Between refuellings, the nozzle side of an aircraft's fuelling adapter needs a cap against spray and grit. Heights are from the adapter's outer end, plus toward the aircraft.

- Rim: 88.6 mm across, flat at 0. Its bore is 76.2 mm across and 19 mm deep, with a 0.8 mm bevel at the mouth. Three slots, 6.35 mm wide and midway between the lugs, run through the rim into the bore, from 0 to +7.5.
- Three lugs, 120° apart, 12.7 mm wide, from 0 to +7, 100.5 mm over the tips, with 0.8 mm bevels. Their backs are flat for 6.5 mm of the width, then slope down to +4.1.
- Screw ears, 117.5 mm across, start at +21.6.
- A tether fitting is riveted on with a 2.5 mm rivet, 59.6 mm from the axis. The fitting and cap together are 5.3 mm thick there.
- The fitting's two legs are 0.8 mm each.
- Room: 180 mm circle; down to −7.
- On and off by a gloved hand at any angle, with 70 N at most at 20 °C; must still hold at +71 °C.
- Fuel splash and sun, down to −54 °C.
- 2,000 a year.

A cap that goes on at any angle has to stretch, so it is injection moulded in one piece from a soft polyether TPU of 75 Shore A.

The mouth is a 25 degree cone that rides over the lugs. Behind it a bead of 49 mm radius catches 1.25 mm behind the lug tips. TPU grows more than steel, and at 71 °C about 0.85 mm is left. The cup is 0.4 mm smaller in radius than the tips, so it grips them. The bead stands only 0.85 mm proud of the cup, and strips off the mould's core.

The floor is 2.5 mm thick and the cup's wall about 2.6. The brim is 3.7 mm thick, as the rivet needs, and 129.4 mm across, so it stands out 6 mm past the ears for fingers to catch.

Pull-off is to be tested; in deep cold it will be stiffer. Between the lugs a 4.7 mm gap to the rim stays open, and the rim's three slots lead on from it into the bore. So spray, and grit of up to 4.7 mm, can settle round the lugs and in the slots, and with a plain floor they would go on into the bore. A ring on the floor plugs the bore: 77 mm across and 1.5 mm thick at its tip, and 9 mm high, which is 1.5 mm higher than the slots. The mouth is on the lugs before the ring meets the bore, and a 0.5 mm bevel leads the ring in. It is 0.4 mm larger in radius than the bore. At −54 °C the TPU shrinks by about 0.45 mm there, which leaves a slit of some 0.05 mm. The ring also shuts air into the bore. Warmed from 20 to 71 °C, this air gains about 0.18 bar and would push on the cap with 80 N, more than the 70 N that may take it off, and in a climb it would push harder still. So the floor also has a 1 mm hole inside the ring, to let the air out. It lies 10 mm off the axis, which leaves the centre free for the mould's gate. Grit finer than 1 mm and a little spray can still come in by this hole. The ring's grip adds to the pull, so pull-off is to be tested with this ring in place.

The part in FreeCAD (millimetres):

```python
"""Dust cover. z = 0 lies 28 mm from the adapter's outer end, toward the aircraft."""

from math import radians, sin, tan
import FreeCAD as App
import Part
from FreeCAD import Vector

END_Z = -28
BRIM_R, BRIM_Z, BRIM_T, BRIM_EDGE = 64.7, -17.5, 3.7, 0.3
MOUTH_R, ENTRY_R, ENTRY_Z = 51.2, 50.3, -18  # from here the lugs ride a lead of 25 degrees
SNAP_R, SNAP_Z = 49, -20.8  # the bead catches 1.25 behind the lugs, and 0.85 at 71 C
CUP_R, CUP_Z, CUP_WALL, CUP_CORNER, CUP_FILLET = 49.85, -22.4, 2.5, 3.3, 0.8  # the cup is stretched over the lugs' tips, so it has no play when hot
RING_R, RING_Z, RING_T, RING_LEAD, RING_FILLET = 38.5, -19, 1.5, 0.5, 0.2  # plugs the adapter's bore, 1.5 past the rim's slots
AIR_HOLE, AIR_HOLE_AT = 1, 10  # lets out the air that the ring shuts in; the centre is left for the gate
DRAFT = 1
RIVET_AT = 59.6
RIVET_HOLE = 2.8
FLOOR_Z = END_Z - CUP_WALL

under, outer, lean = BRIM_Z - BRIM_T, CUP_R + CUP_WALL, tan(radians(DRAFT))

floor_corner = (outer, FLOOR_Z)
brim_root = (outer + (under - FLOOR_Z) * lean, under)
brim_low = (BRIM_R - BRIM_T * lean, under)
brim_top = (BRIM_R, BRIM_Z)
cup_end = (CUP_R - (CUP_Z - END_Z) * lean, END_Z)
ring_taper = (RING_Z - END_Z) * lean
ring_root = (RING_R + ring_taper, END_Z)
ring_inside = (RING_R - RING_T - ring_taper, END_Z)

section = [
    (0, FLOOR_Z), floor_corner, brim_root, brim_low, brim_top,
    (MOUTH_R, BRIM_Z), (ENTRY_R, ENTRY_Z), (SNAP_R, SNAP_Z), (CUP_R, CUP_Z), cup_end,
    ring_root, (RING_R, RING_Z - RING_LEAD), (RING_R - RING_LEAD, RING_Z), (RING_R - RING_T, RING_Z), ring_inside,
    (0, END_Z), (0, FLOOR_Z),
]
fillets = {
    floor_corner: CUP_CORNER,
    brim_low: BRIM_EDGE,
    brim_top: BRIM_EDGE,
    cup_end: CUP_FILLET,
    brim_root: CUP_FILLET,
    ring_root: RING_FILLET,  # small enough for the bevel at the bore's mouth
    ring_inside: RING_FILLET,
}

points = [Vector(x, 0, z) for x, z in section]
edges = []
start = points[0]
for i in range(1, len(points) - 1):
    corner, radius = points[i], fillets.get(section[i])
    if radius is None:
        edges.append(Part.LineSegment(start, corner).toShape())
        start = corner
        continue
    back = (points[i - 1] - corner).normalize()
    ahead = (points[i + 1] - corner).normalize()
    inward = (back + ahead).normalize()
    half = back.getAngle(ahead) / 2
    reach = radius / tan(half)
    arc_start = corner + back * reach
    arc_middle = corner + inward * (radius / sin(half) - radius)
    arc_end = corner + ahead * reach
    edges.append(Part.LineSegment(start, arc_start).toShape())
    edges.append(Part.Arc(arc_start, arc_middle, arc_end).toShape())
    start = arc_end
edges.append(Part.LineSegment(start, points[-1]).toShape())

cover = Part.Face(Part.Wire(edges)).revolve(Vector(0, 0, 0), Vector(0, 0, 1), 360)

rivet_hole = Part.makeCylinder(RIVET_HOLE / 2, BRIM_T, Vector(-RIVET_AT, 0, under))

air_hole = Part.makeCylinder(AIR_HOLE / 2, CUP_WALL, Vector(AIR_HOLE_AT, 0, FLOOR_Z))

result = cover.cut(rivet_hole).cut(air_hole)
Part.show(result)
```
